Two servos stand out from the side of the robot's turret under a sheet-metal hood. We need the frame that joins the hood to the turret.

Datum: midway between the servo axes, which lie at x = ±67.2. The hood's wall follows both servos at an inside radius of 66 round each axis, with straights between; it is 2 thick, aluminium, and stands square on the frame. The servos and their plugs must pass through the frame when the hood is lifted off.

The turret offers two M6 threaded posts at (±128.7, −54.2). They end 3 below its plastic surface, and a steel sleeve on each, 8 outside and 6.4 inside, comes up flush with it. A third post holds the hood's far end. The hood weighs about 1.6 kg and must be earthed through the posts, since it stands in solvent vapour. Quantity: 60 a year.

The frame is a flat ring with two ears, laser-cut from 5 mm 5052 sheet. That alloy welds well to the aluminium wall and, at this thickness, stays flat while it is welded.

Its opening repeats the wall's inside, radius 66, so nothing catches on the servos. Outside it runs at radius 72, which leaves a 4 mm ledge round the wall for the weld. I keep it no wider, because the third post carries the far end and the load is only 16 N of weight plus the arm's movements.

The ears reach out to the posts with a 9 radius and Ø6.6 holes, 5.7 mm of metal round each. Tangent lines run them into the ring, so there is no sharp neck. The frame is painted with the hood, but the screw seats stay bare: that is the earth path.

CAD program (build123d, mm):

```python
"""Drive cover flange."""

import math
from functools import cache
from build123d import *

CLEAR = {3: 3.4, 4: 4.5, 5: 5.5, 6: 6.6, 8: 9, 10: 11}
DRIVE_CENTRES = 175.5  # from the turret's shoulder axis to each servo axis
CRANK_DRIVE_ANGLE, SHOULDER_DRIVE_ANGLE = 117, 162
HOUSING_FAR = -181
DRIVE_COVER_R = 66
DRIVE_FLANGE_R = 72
DRIVE_FLANGE_T = 5
EAR_AT = (168, 50)
EAR_R = 9


def polar(radius, angle):
    return radius * math.cos(math.radians(angle)), radius * math.sin(math.radians(angle))


def above(points, z):
    """Places at height z from which holes and screws go down."""
    return [Pos(x, y, z) for x, y in points]


def tangents(circles):
    """The straights of a band laid anticlockwise round circles (x, y, r); a negative r is a hollow bend."""
    runs = []
    for (x, y, r), (u, v, s) in zip(circles, circles[1:] + circles[:1]):
        way = math.atan2(v - y, u - x) - math.acos((r - s) / math.hypot(u - x, v - y))
        runs.append((Vector(x + r * math.cos(way), y + r * math.sin(way)), Vector(u + s * math.cos(way), v + s * math.sin(way)), way))
    return runs


def wrap(circles, grow=0, z=0):
    """The face inside that band, grown all round."""
    circles = [(x, y, r + grow) for x, y, r in circles]
    runs, edges = tangents(circles), []
    for (x, y, r), (_, start, before), (end, onward, after) in zip(circles, runs[-1:] + runs, runs):
        middle = before + ((after - before) % math.tau if r > 0 else -((before - after) % math.tau)) / 2
        edges += [Edge.make_three_point_arc(start, (x + r * math.cos(middle), y + r * math.sin(middle)), end), Edge.make_line(end, onward)]
    return Pos(0, 0, z) * Face(Wire(edges))


def cutter(*points):
    """A round cutter from its half outline (r, z), which starts and ends on the axis."""
    return Solid.revolve(Face(Wire.make_polygon([(r, 0, z) for r, z in points])), 360, Axis.Z)


def bored(places, diameter, depth, lead=0):
    """Plain holes, with a lead-in where something is fitted."""
    mouth = [(diameter / 2 + lead, 0), (diameter / 2, -lead)] if lead else [(diameter / 2, 0)]
    tool = cutter((0, 0), *mouth, (diameter / 2, -depth), (0, -depth))
    return [at * tool for at in places]


def cut(*tools):
    """Takes lists of cutters out of the part that is being built."""
    add([tool for group in tools for tool in (group if isinstance(group, list) else [group])], mode=Mode.SUBTRACT)


BISECTOR = (CRANK_DRIVE_ANGLE + SHOULDER_DRIVE_ANGLE) / 2
EARS = [polar(EAR_AT[0], BISECTOR + side * EAR_AT[1]) for side in (-1, 1)]
DRIVE_OUT, DRIVE_HALF = polar(DRIVE_CENTRES, SHOULDER_DRIVE_ANGLE - BISECTOR)
DRIVE_COVER = Location(Plane((*polar(DRIVE_OUT, BISECTOR), HOUSING_FAR), (*polar(1, BISECTOR + 90), 0), (0, 0, -1)))
COVER_EARS = [tuple((DRIVE_COVER.inverse() * Pos(*p)).position)[:2] for p in EARS]


def round_drives(radius):
    return wrap([(-DRIVE_HALF, 0, radius), (DRIVE_HALF, 0, radius)])


@cache
def make_drive_cover_flange():
    left, right = [(side * DRIVE_HALF, 0, DRIVE_FLANGE_R) for side in (-1, 1)]
    with BuildPart() as flange:
        with BuildSketch():
            add(wrap([left, (*COVER_EARS[0], EAR_R), left, right, (*COVER_EARS[1], EAR_R), right]))
            add(round_drives(DRIVE_COVER_R), mode=Mode.SUBTRACT)
        extrude(amount=DRIVE_FLANGE_T)
        cut(bored(above(COVER_EARS, DRIVE_FLANGE_T), CLEAR[6], DRIVE_FLANGE_T))
    return flange.part


result = make_drive_cover_flange()
```
